In a two-stage telescopic mast, this part closes the lower end of the moving middle tube and guides it inside the fixed one. The fixed tube has an 84 mm square bore; the middle tube is 70 mm square outside and 64 mm inside, with an M3 screw through each of two opposite walls, 10 mm above its end, reaching 5 mm in. A lifting screw's sleeve with a male M24 × 1.5 thread, 32 mm long, drives the tube up and down on the common axis with up to 700 N. The leaning mast adds about 300 N sideways. The mast travels 401 mm in this stage, unlubricated, and rainwater must run through. Needed: 100 a year.

It has to slide dry on aluminium in the wet, which suits acetal: it needs no grease and does not rust. I mill it from solid, because the two squares must fit the tubes as delivered.

The lower part is 83.5 mm square and 12 mm high, with 0.5 mm of play in the fixed tube. The side load of 300 N over 83.5 × 12 mm is 0.3 MPa, so wear should be slow. The upper part, 63.8 mm square and 20 mm high, plugs into the middle tube, whose end rests on the step. The lift's upward push therefore goes through the step. On the way down the step carries nothing, and the two M3 screws pull the tube along; they stand in plain holes 5.5 mm deep. At 700 N each screw takes 350 N, a mean of 24 MPa over 3 × 4.9 mm of acetal, which yields at about 65 MPa.

The M24 thread runs the full 32 mm height, which spreads 700 N thinly enough for plastic. The square shape also keeps the slider from turning with the lifting screw. Two 8 mm holes beside the thread let water through.

The model, in OpenSCAD:

```openscad
// Middle slider.

$fn = 96;

CLEAR_3 = 3.4;  // clearance hole for M3
SIDES = [1, -1];  // left, right
MAST_TUBES = [90, 70];  // side
MAST_WALL = 3;
GUIDE_PLAY = 0.5;
SLIDER_H = 12;
SLIDER_PLUG = 20;
SLIDER_DRAINS = [[0, -22], [0, 22]];

k = 1;
bore = 24;
drain = 8;
screw_z = 10;
screw_depth = 5.5;
eps = 0.01;

// Milled to suit the batch of tube.
function plug(k) = MAST_TUBES[k] - 2 * MAST_WALL - 0.2;

module rounded_square(side, radius) {
    offset(r = radius)
        square(side - 2 * radius, center = true);
}

// A vertical hole through the whole slider.
module through_hole(d) {
    translate([0, 0, -SLIDER_H - eps])
        cylinder(d = d, h = SLIDER_H + SLIDER_PLUG + 2 * eps);
}

module guide_screws(side, z) {
    for (s = SIDES)
        translate([s * (side / 2 - screw_depth), 0, z])
            rotate([0, s * 90, 0])
                cylinder(d = CLEAR_3, h = screw_depth + eps);
}

difference() {
    union() {
        translate([0, 0, -SLIDER_H])
            linear_extrude(height = SLIDER_H)
                rounded_square(plug(k - 1) + 0.2 - GUIDE_PLAY, 3);
        translate([0, 0, -SLIDER_H / 2])
            linear_extrude(height = SLIDER_H / 2 + SLIDER_PLUG)
                rounded_square(plug(k), 2);
    }
    through_hole(bore);
    for (at = SLIDER_DRAINS)
        translate(at)
            through_hole(drain);
    guide_screws(plug(k), screw_z);
}
```
